- Four of these hold a sliding plate against a hull wall and let it travel 60 mm lengthwise when a track is tensioned.
- Plate: 19.05 mm nominal, as rolled, up to 0.5 mm over. Its slots are 26.6 mm wide.
- Each bush sits on an M16 × 55 bolt. The bolt passes a 17.5 mm hole in the 6.35 mm wall, then a thread 19 mm deep that must be fully used.
- The bolt is tightened hard; the plate must still slide.
- Load: up to 11 kN, lifting the plate off the wall.
- The idler's rim turns 70 mm outside the wall.
- Mud; moved only now and then.
- 160 a year.

A bolt that clamps the plate would stop it sliding, so the bush takes the clamping itself. It is a turned C45 sleeve with a head: the sleeve stands on the wall inside the slot, and the head overlaps the plate.

The sleeve is 26 mm across in the 26.6 mm slot, and 19.85 mm long under the head. That leaves 0.8 mm over a nominal plate and still 0.3 mm over the thickest.

The head is 44 mm across and 8.15 mm thick. At 11 kN its root shears at 11,000 / (π × 26 × 8.15), about 17 MPa.

Overall length is 28 mm. With 6.35 mm of wall and 19 mm of thread, the 55 mm bolt comes through by 1.6 mm, so the whole thread is used. The bore is 16.5 mm.

The part in CadQuery (millimetres):

```python
"""Guide bush."""

import cadquery as cq

T19 = 19.05
GUIDE_H = 28
SLIDE_PLAY = 0.8

shank_h = T19 + SLIDE_PLAY

result = (
    cq.Workplane("XY")
    .circle(13)
    .extrude(shank_h)
    .faces("<Z")
    .edges()
    .chamfer(0.5)
    .faces(">Z")
    .workplane()
    .circle(22)
    .extrude(GUIDE_H - shank_h)
    .faces(">Z")
    .edges()
    .chamfer(1)
    .faces(">Z")
    .workplane()
    .hole(2 * 8.25)
    .faces(">Z")
    .edges(cq.selectors.RadiusNthSelector(0))
    .chamfer(0.5)
)
```
